Rain and hose water must stay out of a robot's battery bay, whose lid is opened by hand several times a day. The opening in the flat deck is 140 x 192 mm with 7 mm corners, and the lid's rim round it is 184 x 212. The lid stands on four feet, 10 mm across and 2 mm high, at x = ±83, y = ±60 from the opening's centre, with its screws running through them; 60 seals a year, for -20 to 60 °C.

The feet fix the closed gap at 2 mm, so the seal only has to be thicker than that and soft enough for thumb screws. Closed-cell EPDM foam 3 mm thick is squeezed by a third, and springs back when the lid is lifted. It is laser-cut from sheet, which needs no tool. A loose frame can slip under the feet, or get lost, whenever the lid is lifted. The sheet is therefore bought with a self-adhesive acrylic back, which bears the wet and -20 to 60 °C, and the seal is stuck to the lid's degreased rim with its holes round the feet. It comes off and goes on with the lid.

It fills the whole rim: 22 mm wide along the sides and 10 at the ends. Holes of 10.4 let the feet through to the deck. Between each hole and the opening 7.8 mm of foam remain, so water that comes down a screw is still outside the seal.

CAD program (CadQuery, mm):

```python
"""Lid gasket."""

import cadquery as cq

BAY = (140, 192)
LID = (184, 212)
LID_FOAM = 3
LID_SCREWS = [(x, y) for x in (-83, 83) for y in (-60, 60)]

bay = cq.Workplane("XY").rect(*BAY).extrude(LID_FOAM).edges("|Z").fillet(9)

# its upper face is self-adhesive, and sticks to the lid's rim
result = (
    cq.Workplane("XY")
    .rect(*LID)
    .extrude(LID_FOAM)
    .edges("|Z")
    .fillet(10)
    .cut(bay)
    .cut(cq.Workplane("XY").pushPoints(LID_SCREWS).circle(10.4 / 2).extrude(LID_FOAM))
)
```
